A camera housing hangs on a plate by its top edge. Your part holds its foot shut until two locking screws go in. It is worked by hand, outdoors, and someone may tug the housing with 200 N.

It turns on a 6 mm pin in a slot 8.6 mm wide. From that pin, measuring out toward the housing and up:

- The edge to catch is 20 out and 11 up. Above it is a pocket 16 wide, up to 17.6, with its floor at 16 out. Below it is a passage 12 wide, open at the bottom.
- The housing's skin slopes away behind, 32 out at 18 up.
- A second 6 mm pin lies 14 straight below the first.
- A ball plunger points down from 7.2 above the pin: 4 mm ball, 1.2 out, 12 N.

It must stay open by itself while the housing is hung. 80 a year.

A tug mustn't be able to open it. So the hook's inner face is an arc of 23.1 mm round the pivot. The edge to be caught lies at √(20² + 11²) = 22.8 mm, which leaves 0.3 mm of play, and any pull points through the pivot with nothing to turn the hook.

All of this is a flat outline, so it is laser-cut from 7.94 mm stainless 304, with only the pivot drilled to 6.1 mm. That thickness fills the slot but for 0.66 mm.

The hook is 7 mm deep behind its arc. At 200 N the pull acts at most 12.8 mm off its middle: 2.6 N m over 65 mm³ is 40 MPa.

Round the pivot is a boss of 7 mm radius with two V notches 55 degrees apart. The plunger's ball drops into one when shut and the other when open, so both hands are free for the housing. At 55 degrees the lower edge meets the second pin and stops.

The part in CadQuery (millimetres):

```python
"""Latch. The origin is its pivot; x points toward the housing and y up. Its lower edge meets the second pin when it is open."""

import math
import cadquery as cq

T79 = 7.94
LATCH_PIN = (6, 30)
LATCH_SWING = 55
LATCH_R = 23.1
LATCH_NOSE = 37
LATCH_BOSS = 7
DETENT_ROOT = 5.15


def polar(r, angle):
    return r * math.cos(math.radians(angle)), r * math.sin(math.radians(angle))


def upright(x, y):
    """Selects the upright edge nearest to (x, y)."""
    return cq.selectors.NearestToPointSelector((x, y, T79 / 2))


boss, back, (nose_x, nose_y) = 5, LATCH_R + 7, polar(LATCH_R, LATCH_NOSE)
tip = polar(back, LATCH_NOSE)

hook = (
    cq.Workplane("XY")
    .polyline([(0, 0), tip, (back, nose_y), (back, -boss), (0, -boss)])
    .close()
    .extrude(T79)
    .edges(upright(*tip))
    .fillet(2)
    .edges(upright(back, nose_y))
    .fillet(5)
    .edges(upright(back, -boss))
    .fillet(7)
    .cut(cq.Workplane("XY").circle(LATCH_R).extrude(T79))
    .union(cq.Workplane("XY").box(LATCH_R, 2 * boss, T79, centered=(False, True, False)))
    .union(cq.Workplane("XY").circle(LATCH_BOSS).extrude(T79))
)

detent = (
    cq.Workplane("XY")
    .polyline([(DETENT_ROOT, 0), (DETENT_ROOT + 3, -3), (DETENT_ROOT + 3, 3)])
    .close()
    .extrude(T79)
    .edges(upright(DETENT_ROOT, 0))
    .fillet(0.5)
)
for angle in (90, 90 + LATCH_SWING):
    hook = hook.cut(detent.rotate((0, 0, 0), (0, 0, 1), angle))

result = (
    hook.edges(upright(nose_x, nose_y) + upright(LATCH_R - 0.5, boss))
    .fillet(1)
    .faces(">Z")
    .workplane(origin=(0, 0, 0))
    .hole(LATCH_PIN[0] + 0.1)
)
```
